- Cools the video processor of a small camera aircraft.
- Processor: 12 x 12 mm, facing down, giving off 2.2 W. The centre of its face is the datum.
- Room: 28 mm across the aircraft, 26 mm along it, and 6.1 mm down to a gauze over the belly vent.
- Air: a small fan moves it along the aircraft and out through the vent. Take 30 W/m²K on the wetted surface, and 10 with the fan stopped.
- Surroundings up to 40 °C; the processor's case should stay below 95 °C.
- The processor's solder joints carry the sink, so keep it light.
- 60,000 a year.

The allowed rise is 55 K, so 2.2 W needs at least 2.2 / (30 x 55) = 13 cm² of surface. A flat plate of 24 x 22 mm has 5.3 cm² underneath, so it needs fins.

- Seven fins, 4 mm high and 22 mm long, add 12.3 cm². The total of 17.6 cm² gives a rise of about 42 K, or 82 °C on a hot day. That still has to be measured.
- With the fan stopped the rise would be about 125 K, so the processor must not run long without it.
- The fins run along the air flow, with 2.7 mm between them.
- The 1.5 mm base spreads heat from the 12 mm chip to the outer fins. Total height is 5.5 mm, which leaves 0.6 mm over the gauze.
- The section is constant, so it is extruded in 6063-T6, which conducts well, and sawn to length. A flat top bonds straight to the chip.

The model, in OpenSCAD:

```openscad
// Heat sink.

$fn = 96;

SINK_W = 24;
SINK_L = 22;
SINK_BASE = 1.5;
FIN_H = 4;
FINS = 7;
FIN_T = 1.1;

// Across x and z, fins downward from the base's top at z = 0.
module sink_section() {
    pitch = (SINK_W - FIN_T) / (FINS - 1);
    translate([-SINK_W / 2, -SINK_BASE])
        square([SINK_W, SINK_BASE]);
    for (k = [0 : FINS - 1])
        translate([-SINK_W / 2 + k * pitch, -SINK_BASE - FIN_H])
            square([FIN_T, FIN_H + SINK_BASE]);
}

module sink() {
    rotate([90, 0, 0])
        linear_extrude(height = SINK_L, center = true)
            sink_section();
}

sink();
```
